An outboard's electronics sit under a cowl that closes on a pan. The seam between them must keep out rain and spray to IP54.

- The seam runs round a rectangle of 164 × 226 mm with 42 mm corners, measured outside.
- On the pan, a lip stands up 8 mm; its outer face lies 4.3 mm inside that outline. The ledge outside the lip is flat.
- The cowl's edge is 3 mm thick and flush with the outline. Posts stop it 2 mm above the ledge.
- The cowl comes off for service, and the seal must stay on the pan.
- Sun, fresh water; 40 pieces a year.

The posts fix the closed gap at 2 mm, so the choice is how much to squeeze. Closed-cell EPDM foam, 3 mm thick, is pressed by a third. That takes up the unevenness of the two edges without a hard pull on the cowl's screws, and closed cells do not soak up water.

The ring is cut from flat sheet in one piece, so it has no joint to leak. It fills the ledge from the outline to the lip, 4.3 mm wide, with 37.7 mm inner corners. The lip places it while the glue on the pan sets. The cowl's 3 mm edge then lands wholly on foam.

The part in build123d (millimetres):

```python
"""Cowl gasket."""

from functools import cache
from build123d import *

UP = (0, 0, 1)
THIN_GASKET = 3
COWL = (164, 226)
COWL_Y = 54
COWL_R = 42
PAN_LIP = (4.3, 6.8)


def cowl_outline(z, inset, forward=0):
    with BuildSketch(Plane.XY.offset(z)) as outline, Locations((0, COWL_Y - forward / 2)):
        RectangleRounded(COWL[0] - 2 * inset, COWL[1] - 2 * inset + forward, COWL_R - inset)
    return outline.sketch.face()


@cache
def make_cowl_gasket():
    with BuildPart() as gasket:
        extrude(cowl_outline(0, 0), amount=THIN_GASKET, dir=UP)
        extrude(cowl_outline(0, PAN_LIP[0]), amount=THIN_GASKET, dir=UP, mode=Mode.SUBTRACT)
    return gasket.part


result = make_cowl_gasket()
```
